Design the rear shell of a poseable toy robot's two-shell right arm, 100,000 a year. All sizes are from the centre of the forearm's lower end. The front shell's bosses, 5.4 mm across, end 8 mm ahead and 93 mm up (2 mm toward the shoulder), 11 mm ahead and 56 mm up, and 10 mm ahead and 17 mm up; they take 2.6 × 8 tapping screws with 4.9 mm heads, and its lips stand 1 mm past the seam at 11 to 27 and 49 to 63 mm up. From a point 14 mm ahead, 111 mm up and 24 mm inward the shoulder's axis dips 16° outward; its 10.6 mm square tenon, corner to the rear, lies 14.3 to 17.6 mm along it, then widens. A hand's 38.6 mm flange, 1.9 to 3.6 mm up on a 36.4 mm wrist, has a rear notch, 2 to 3 mm wide, and must not twist.

This shell gets the screw heads, since they should not show from the front. Each sits in a tube of 8.2 mm that reaches forward to the other shell's boss and fits over its tip by 1 mm. The floor under the head is 1.8 mm, so 6.2 mm of the screw is left for the boss.

I use ABS, 1.5 mm thick. The three styling discs on the forearm, two of them halved by the seam, are cored from inside to a wall of 1.5 to 1.9 mm: solid, they would be up to 4.3 mm thick, and would sink and slow the moulding. The front shell's designer is asked to core its halves of the two to the same wall. The sunk middles of these two still catch in the outer half of the mould, by 0.25 mm: before it is cut, they must be filled, in both shells, to a face that rises slightly toward its centre. The seam steps back 14 mm at the elbow, so that it passes through the middle of both the shoulder and the round forearm, and neither catches in the mould.

At the wrist, half a groove traps the hand's flange. A wedge at the back of the groove, 0.1 mm smaller than the notch on each face, stops the hand from turning; moulding it here saves a pin. Rebates 1.1 mm deep take the front shell's lips, and a V-notch with a 2.7 mm end wall takes the tenon.

The model, in build123d:

```python
"""Right arm back, hanging, in its place on the robot, which faces -y; z is the height from the floor.
The centre of the forearm's lower end lies at (-84, 14, 175). All is drawn as a left arm, at +x, and mirrored at the end."""

import math
from bisect import bisect
from functools import cache, partial
from itertools import accumulate
from build123d import *

ARC = "arc"  # in place of a corner radius: an arc runs through this point, from the one before to the next
WALL = 1.5
SHELL_DRAFT, END_DRAFT, RIB_DRAFT = 2, 1, 0.6
PARTING = -1.2  # the mould's parting runs this deep inside a shell's wall
LIP_IN, LIP_HIGH, LIP_PLAY = 0.8, 1, 0.1  # a lip on each front shell, so far inside its skin, laps into the back shell; its stretches are boxes (x from, to, z from, to)
LINE_WIDTH, LINE_DEPTH = 0.8, 0.4  # panel lines
PILOT_D, PILOT_DEPTH, CLEAR_D = 2.05, 7.6, 2.9
BOSS_D, WELL_D, TUBE_D, WELL_FLOOR, SPIGOT = 5.4, 5.6, 8.2, 1.8, 1
SHOULDER, SHOULDER_TILT = (60, 0, 286), 16
TENON = 7.5
TENON_END = 17.6
UPPER_ARM = [(243, 14, 13.5, 14, 84), (252, 14.4, 13.6, 15, 83.4), (262, 16.5, 11, 19.5, 80), (273, 19.5, 7.6, 23, 73), (283, 19, 9.4, 17.5, 68),
             (290, 15, 7.5, 11, 65.5), (295, 8, 4, 5, 64.5)]
ARM_END, ARM_END_WALL, ARM_FLANGE_R = 14.6, 2.7, 19  # along the shoulder's axis
FOREARM_X, ELBOW_BACK, ELBOW_Z = 84, 14, (251, 274)
BARREL_R, BARREL_Z, BARREL_TOP, WRIST_Z, WRIST_R, WRIST_FLANGE_R = 25.3, 213, 240, 175, 18.2, 19.3
WRIST_FLANGE = (176.9, 178.6)
ARM_DISC_R = 8.6
ARM_LINE = [(83, 272), (88.5, 263, 30), (90, 254)]
ARM_LIPS = [(55, 113, 186, 202), (55, 113, 224, 238)]
ARM_SCREWS = [(82, 6, 268), (FOREARM_X, 3, 231), (FOREARM_X, 4, 192)]
FRONT, BACK = -1, 1  # the two sides of a shell's seam, along y


def box_outline(u0, u1, v0, v1, radius=0):
    return [(u0, v0, radius), (u1, v0, radius), (u1, v1, radius), (u0, v1, radius)]


def shifted(points, by, closed=True):
    """A line of points (u, v, corner radius) moved to its right."""
    flat, out = [Vector(*p[:2]) for p in points], []
    for k, p in enumerate(flat):
        a, b = (p - flat[k - 1]).normalized(), (flat[(k + 1) % len(flat)] - p).normalized()
        a, b = (b if not closed and k == 0 else a), (a if not closed and k == len(flat) - 1 else b)
        spot = p + Vector(a.Y + b.Y, -a.X - b.X) * (by / (1 + a.dot(b)))
        radius = points[k][2] if len(points[k]) > 2 else 0
        out.append((spot.X, spot.Y, radius if radius in (0, ARC) else max(radius + by * math.copysign(1, a.cross(b).Z), 0.2)))
    return out


def grown(points, by):
    area = sum(a[0] * b[1] - a[1] * b[0] for a, b in zip(points, points[1:] + points[:1]))
    return shifted(points if area > 0 else points[::-1], by)


def outline(points, plane=Plane.XY):
    """A closed wire through points (u, v, corner radius)."""
    flat, runs = [plane.from_local_coords((p[0], p[1], 0)) for p in points], []
    for k, p in enumerate(flat):
        before, after, radius = flat[k - 1], flat[(k + 1) % len(flat)], (*points[k], 0)[2]
        if radius in (0, ARC):
            runs.append((before, p, after) if radius else (p,))
            continue
        half = math.radians((before - p).get_angle(after - p)) / 2
        run = min(radius / math.tan(half), 0.48 * (before - p).length, 0.48 * (after - p).length)
        a, b = (before - p).normalized(), (after - p).normalized()
        runs.append((p + a * run, p + (a + b).normalized() * (run * (1 - math.sin(half)) / math.cos(half)), p + b * run))
    edges = []
    for run, following in zip(runs, runs[1:] + runs[:1]):
        if len(run) == 3:
            edges.append(Edge.make_three_point_arc(*run))
        if (following[0] - run[-1]).length > 1e-6:
            edges.append(Edge.make_line(run[-1], following[0]))
    return Wire(edges)


def sheet(axis, at):
    """The plane square to an axis; its u, v are y, z for "x", x, z for "y" and x, y for "z"."""
    return {"x": Plane.YZ.offset(at), "y": Plane.XZ.offset(-at), "z": Plane.XY.offset(at)}[axis]


def prism(points, axis, start, end, draft=0.0, true_at=None):
    """An outline drawn out along an axis. It narrows from start to end by the draft, and has its given size at true_at."""
    true_at, slope = start if true_at is None else true_at, math.copysign(math.tan(math.radians(draft)), (end - start) * draft)
    wires = [outline(grown(points, (true_at - at) * slope), sheet(axis, at)) for at in (start, end)]
    if not draft:
        return Solid.extrude(Face(wires[0]), sheet(axis, end).origin - sheet(axis, start).origin)
    return Solid.make_loft(wires, ruled=True)


def fused(shapes):
    return shapes[0].fuse(*shapes[1:]) if len(shapes) > 1 else shapes[0]


def turned(profile, origin=(0, 0, 0), axis=(0, 0, 1), seam=None, angle=360):
    """A profile of (radius, height, corner radius) revolved about an axis."""
    axis = Vector(axis).normalized()
    seam = Vector(seam) if seam else Plane(origin, z_dir=axis).x_dir
    return Solid.revolve(Face(outline(profile, Plane(origin, x_dir=seam, z_dir=seam.cross(axis)))), angle, Axis(origin, axis))


def smooth(rows, count):
    """Rows at even steps, on curves that pass through the given ones without overshoot."""
    steps = [math.hypot(b[0] - a[0], max(abs(v - u) for u, v in zip(a[1:], b[1:]))) for a, b in zip(rows, rows[1:])]
    rates = [[(v - u) / h for u, v in zip(a, b)] for a, b, h in zip(rows, rows[1:], steps)]
    slopes = [rates[0], *([2 * p * q / (p + q) if p * q > 0 else 0 for p, q in zip(a, b)] for a, b in zip(rates, rates[1:])), rates[-1]]
    out = []
    for i in range(count):
        s, k = i * sum(steps) / (count - 1), 0
        while k < len(steps) - 1 and s > steps[k]:
            s, k = s - steps[k], k + 1
        t, h = s / steps[k], steps[k]
        out.append([(1 + 2 * t) * (1 - t) ** 2 * a + t * (1 - t) ** 2 * h * p + t * t * (3 - 2 * t) * b + t * t * (t - 1) * h * q
                    for a, b, p, q in zip(rows[k], rows[k + 1], slopes[k], slopes[k + 1])])
    return out


def offset_rows(rows, by):
    """Rows (z, half width, front, back, centre) of the surface that lies so far outside."""
    out = []
    for k, row in enumerate(rows):
        a, b = rows[max(k - 1, 0)], rows[min(k + 1, len(rows) - 1)]
        slopes = [(b[i] - a[i]) / (b[0] - a[0]) for i in (1, 2, 3)]
        mean = sum(slopes) / 3
        rise = -by * mean / math.hypot(1, mean)
        out.append((row[0] + rise, *(r + by * math.hypot(1, s) + s * rise for r, s in zip(row[1:4], slopes)), row[4]))
    return out


def arch(x, y, z, half, depth, fullness, lean=0.0, skew=0.0, tilt=0.0):
    """Half a section, from x + half round to x - half. Fullness 2 is an ellipse; its flanks lean in for draft, and its crown lies skew to the side."""
    lean = min(lean * abs(depth), 0.5 * half)
    turns = [k * math.pi / 200 for k in range(201)]
    rises = [math.sin(t) ** (2 / fullness) if 0 < k < 200 else 0 for k, t in enumerate(turns)]
    fine = [Vector(x + (half - lean * r) * math.copysign(abs(math.cos(t)) ** (2 / fullness), math.cos(t)) + skew * r ** 4, y + depth * r, z + tilt * abs(depth) * r) for t, r in zip(turns, rises)]
    run = [0, *accumulate((b - a).length for a, b in zip(fine, fine[1:]))]
    spots = [(bisect(run, s := run[-1] * k / 12) - 1, s) for k in range(1, 12)]
    points = [fine[0], *(fine[i] + (fine[i + 1] - fine[i]) * ((s - run[i]) / (run[i + 1] - run[i])) for i, s in spots), fine[-1]]
    ways = [Vector(-lean, way * depth, way * tilt * abs(depth)).normalized() * (run[-1] / 12) for way in (1, -1)]
    return Edge.make_spline(points, ways, parameters=list(range(13)), scale=False)


@cache
def half_body(rows, side, by=0.0, fullness=2.5, y=0.0, skew=0.0, ends=(0, 0), count=16):
    """One side of a sculpted body, lofted through rows (z, half width, front, back, centre x) and grown by so much. It reaches a little past its seam.
    y: the seam, or the seam as a function of z. ends: how far its bottom and top are moved out. With count=0 the rows are joined by straight flanks."""
    rows, seam, arches = [(*r, 0)[:5] for r in rows], y if callable(y) else lambda z: y, []
    past = (1.6 if callable(y) else 1) - 0.2 * by
    flank = shifted([(r[1], r[0]) for r in rows], by, False)
    laid = offset_rows(smooth(rows, count), by) if count else [(z, *(v + half - r[1] for v in r[1:4]), r[4]) for r, (half, z, _) in zip(rows, flank)]
    for k, near, move in ((0, 1, -ends[0]), (-1, -2, ends[1])):
        if move:
            share = (rows[k][0] + move - laid[k][0]) / (laid[near][0] - laid[k][0])
            laid[k] = [u + (v - u) * share for u, v in zip(laid[k], laid[near])]
    for z, half, front, back, x in laid:
        tilt = math.tan(math.radians(END_DRAFT)) * (1 - 2 * (z - laid[0][0]) / (laid[-1][0] - laid[0][0]))
        depth = side * ((back if side > 0 else front) + past)
        arches.append(arch(x, seam(z) - side * past, z, half, depth, fullness, math.tan(math.radians(SHELL_DRAFT)), skew, tilt))
    chords = [Edge.make_line(edge @ 1, edge @ 0) for edge in arches]
    if callable(y):
        return Solid.make_loft([Wire(pair) for pair in zip(arches, chords)])
    skin = Shell.make_loft([Wire([edge]) for edge in arches], ruled=not count)
    rims = [edge for edge in skin.edges() if abs((edge @ 0.5).Y - y + side * past) < 0.01]
    return Solid(Shell([*skin.faces(), *(Face(Wire([arches[k], chords[k]])) for k in (0, -1)), Face(Wire([*rims, chords[0], chords[-1]]))])).fix()


def lines(paths, axis, start, end, width=LINE_WIDTH):
    """Thin walls along open paths, to cut panel lines with."""
    return [prism(shifted(p, width / 2, False) + shifted(p, -width / 2, False)[::-1], axis, start, end) for p in paths]


def seam_strips(skin, outer, inner, stretches, y, start, end, wider=0.0):
    """What lies between two offsets of a skin on its seam, drawn out along y. skin: the body, as a function of its offset."""
    plane = Face.make_rect(800, 800, sheet("y", y))
    band = (skin(outer) & plane) - (skin(inner) & plane)
    faces = [face for box in stretches for face in (band & Face(outline(grown(box_outline(*box), wider), sheet("y", y)))).faces()]
    return [Solid.extrude(Pos(0, start) * face, (0, end - start, 0)) for face in faces]


def laps(skin, side, stretches, y=0.0):
    """The lips of a front shell, or the rebates that take them in a back shell. skin: the body, as a function of side and offset."""
    if side == FRONT:
        return seam_strips(partial(skin, side), -LIP_IN, 0.05 - WALL, stretches, y, -0.3, LIP_HIGH)
    return seam_strips(partial(skin, side), LIP_PLAY - LIP_IN, -WALL - 0.2, stretches, y, -0.3, LIP_HIGH + LIP_PLAY, 3 * LIP_PLAY)


LAP = {FRONT: Mode.ADD, BACK: Mode.SUBTRACT}


def screw_tube(at, way=(0, 1, 0), reach=62, nose=False):
    """The tube in which a screw's head sits, and its hollow. Its socket takes the tip of the other half's boss; a tube with a nose, not used here, has no socket."""
    wider = reach * math.tan(math.radians(RIB_DRAFT))
    tip = [(0, 0), (BOSS_D / 2, 0), (BOSS_D / 2, SPIGOT), (TUBE_D / 2, SPIGOT)] if nose else [(0, -SPIGOT), (TUBE_D / 2, -SPIGOT)]
    socket = [(0, -2), (CLEAR_D / 2, -2)] if nose else [(0, -2), (WELL_D / 2, -2), (WELL_D / 2, 0), (CLEAR_D / 2, 0)]
    floor = WELL_FLOOR + 0.4 * nose
    return (turned([*tip, (TUBE_D / 2 + wider, reach), (0, reach)], at, way),
            turned([*socket, (CLEAR_D / 2, floor), (WELL_D / 2, floor), (WELL_D / 2 + wider, reach + 2), (0, reach + 2)], at, way))


def screw_boss(at, way=(0, 1, 0), reach=30, shoulder=False, tall=False):
    """The boss that a screw cuts its thread in, and its pilot hole. One with a shoulder is stouter; that and a tall one are cored deeper."""
    wider, root, deep = reach * math.tan(math.radians(RIB_DRAFT)), BOSS_D / 2 + 0.5 * shoulder, PILOT_DEPTH + 11 * (shoulder or tall)
    step = [(BOSS_D / 2, -SPIGOT), (root, -SPIGOT)] * shoulder
    return (turned([(0, 0), (BOSS_D / 2 - 0.3, 0), (BOSS_D / 2, -0.4), *step, (root + wider, -reach), (0, -reach)], at, way),
            turned([(0, 0.5), (PILOT_D / 2 + 0.5, 0.5), (PILOT_D / 2, -0.4), (PILOT_D / 2 - deep / 105, -deep), (0, -deep)], at, way))


def screw_mounts(places, side, **kind):
    """Bosses in a front half or tubes in a back half: all their solids, and all their hollows."""
    return zip(*((screw_boss if side == FRONT else screw_tube)(at, **kind) for at in places))


def disc(centre, way, radius, high, by=0.0, sunk=0.25, dome=0.0, side=BACK):
    """A bevelled styling disc with a sunk middle; its face lies so high above centre. Shrunk by so much, it is the room inside."""
    r, face = radius + by, high + by
    rim = [(0, by), (r, by), (r - 0.1, face - 0.3 * radius), (r - 0.22 * radius, face - 0.14)]
    middle = [(0.58 * r, face), (0.52 * r, face - sunk)] + ([(0.3 * r, face - sunk + 0.67 * dome, ARC)] if dome else []) + [(0, face - sunk + (dome or 0.2))]
    # the room follows the sunk middle only where the mould's core draws along the disc's axis; elsewhere that would catch
    room = [(0, by), (r, by), (r - 0.1, face - 1.6), (r - 1.05, face - 0.3), *[(r - 2.1, face - sunk)] * bool(Vector(way).Y), (0, face - sunk + 0.15)]
    return turned(room if by else rim + middle, centre, way, None if abs(Vector(way).Y) else (0, -side, 0))


SHOULDER_FRAME = Pos(SHOULDER) * Rot(0, SHOULDER_TILT, 0)  # x along the left arm's axis
FOREARM = (FOREARM_X, ELBOW_BACK, 0)


def diamond(wide, high):
    return [(wide, 0), (0, high), (-wide, 0), (0, -high)]


def elbow_line(z):
    """The upper arm runs back to the elbow, which is a fixed bend."""
    t = min(max((ELBOW_Z[1] + 4 - z) / (ELBOW_Z[1] - ELBOW_Z[0] + 8), 0), 1)
    return ELBOW_BACK * t * t * (3 - 2 * t)


def arm_side(side, inset=0.0):
    """All that lies on one side of the arm's cranked seam."""
    seam = [(ELBOW_BACK + inset, 100), (ELBOW_BACK + inset, ELBOW_Z[0]), (inset, ELBOW_Z[1]), (inset, 360)]
    return prism([*seam, (100 * side, 360), (100 * side, 100)], "x", 0, 160)


def barrel(side, by):
    r, bottom = BARREL_R + by, WRIST_FLANGE[1] + 0.2 if by < 0 else WRIST_Z + 3
    collar = [(17.6 + by, BARREL_TOP + 1 + by), (16.6 + by, BARREL_TOP + 9 + by), (0, BARREL_TOP + 16 + by)]
    return turned([(0, bottom), (r - 4.8, bottom), (r - 4.7, WRIST_Z + 9), (r, BARREL_Z, ARC), (r - 4.6, BARREL_TOP + 0.7 * by), *collar], FOREARM, seam=(0, -side, 0))


def upper_arm_skin(side, by):
    return half_body(tuple(UPPER_ARM), side, by, 2.1, elbow_line, count=14)


@cache
def arm_body(side, by):
    """Shoulder flange, upper arm and forearm."""
    end, r = ARM_END + (ARM_END_WALL - WALL - by if by else 0), ARM_FLANGE_R + 2.5 * by
    limit = SHOULDER_FRAME * prism(box_outline(end, 90, -90, 60), "y", -20 * side, 40 * side, RIB_DRAFT, 0)
    flange = SHOULDER_FRAME * turned([(0, ARM_END - 2), (r, ARM_END - 2), (r, ARM_END + 2.2 - by / 3), (9, ARM_END + 7.5 + 1.2 * by), (0, ARM_END + 9 + by)], axis=(1, 0, 0), seam=(0, -side, 0))
    return ((upper_arm_skin(side, by) + flange) & limit) + barrel(side, by)


@cache
def arm_core(side):
    return arm_body(side, PARTING) + arm_side(-side, 0.5 * side)


@cache
def arm_laps(side):
    return laps(barrel, side, ARM_LIPS, ELBOW_BACK)


def arm_notches():
    """Openings on the seam: the square for the shoulder's tenon, and the wrist with its groove."""
    low, high = WRIST_FLANGE
    wrist = [(0, WRIST_Z - 2), (WRIST_R + 0.1, WRIST_Z - 2), (WRIST_R + 0.1, low - 0.2), (WRIST_FLANGE_R + 0.15, low - 0.1), (WRIST_FLANGE_R + 0.15, high + 0.1),
             (WRIST_R - 1, high + 0.25), (WRIST_R - 1, high + 3), (0, high + 3)]
    return [SHOULDER_FRAME * prism(diamond(TENON + 0.05, TENON + 0.05), "x", ARM_END - 2, TENON_END + 1), turned(wrist, FOREARM, seam=(1, 0, 0))]


def arm_discs(side, by=0.0):
    """The forearm's styling discs or, shrunk by a wall, the rooms that core them out."""
    discs = [disc((FOREARM_X + way * 21, ELBOW_BACK, BARREL_Z), (way, 0, 0), ARM_DISC_R, 6.4, by, side=side) for way in (1, -1)]
    if side == BACK:
        discs.append(disc((FOREARM_X, ELBOW_BACK + 21, BARREL_Z - 3), (0, 1, 0), ARM_DISC_R, 6.2, by, sunk=0.9))
    return discs


@cache
def arm_half(side):
    bosses, holes = screw_mounts(ARM_SCREWS, side)
    high = WRIST_FLANGE[1]
    cuff = [(0, WRIST_Z - 0.8), (19.6, WRIST_Z), (20.9, WRIST_Z + 1.4), (20.9, WRIST_Z + 4.6), (19.8, WRIST_Z + 5.4), (0, WRIST_Z + 5.4)]
    band = [(19, WRIST_Z + 8), (21.5, WRIST_Z + 9.4), (22.2, WRIST_Z + 12.4), (19, WRIST_Z + 14)]
    with BuildPart() as half:
        add(arm_body(side, 0))
        add([turned(profile, FOREARM, seam=(0, -side, 0)) for profile in (cuff, band)])
        add(arm_discs(side))
        add(arm_body(side, -WALL), mode=Mode.SUBTRACT)
        add(arm_discs(side, -WALL), mode=Mode.SUBTRACT)
        add(turned([(0, high - 1), (19.4, high - 1), (19.4, high + 1.9), (0, high + 1.1)], FOREARM, seam=(0, -side, 0)))  # wall over the wrist's groove
        add(arm_side(side), mode=Mode.INTERSECT)
        add(fused(list(bosses)) & arm_core(side))
        add([*holes, *arm_notches()], mode=Mode.SUBTRACT)
        add(arm_laps(side), mode=LAP[side])
        if side == BACK:  # key for the hand
            add(Pos(FOREARM) * wrist_key(-0.1, WRIST_FLANGE[0] - 0.5, high + 0.5))
        groove = lines([ARM_LINE], "y", -20 if side == FRONT else 2, 12 if side == FRONT else 35)[0]
        add((groove - upper_arm_skin(side, -LINE_DEPTH)) & arm_side(side, 3 * side), mode=Mode.SUBTRACT)
    return half.part


@cache
def make_right_arm_back():
    with BuildPart() as arm:
        add(arm_half(BACK))
        mirror(about=Plane.YZ, mode=Mode.REPLACE)
    return arm.part


def wrist_key(by, low, high):
    """A wedge at the back of the wrist's groove, which keeps the hand from turning."""
    return prism(grown([(-1, WRIST_R + 0.1), (1, WRIST_R + 0.1), (2, WRIST_FLANGE_R + 0.8), (-2, WRIST_FLANGE_R + 0.8)], by), "z", low, high)


result = make_right_arm_back()
```
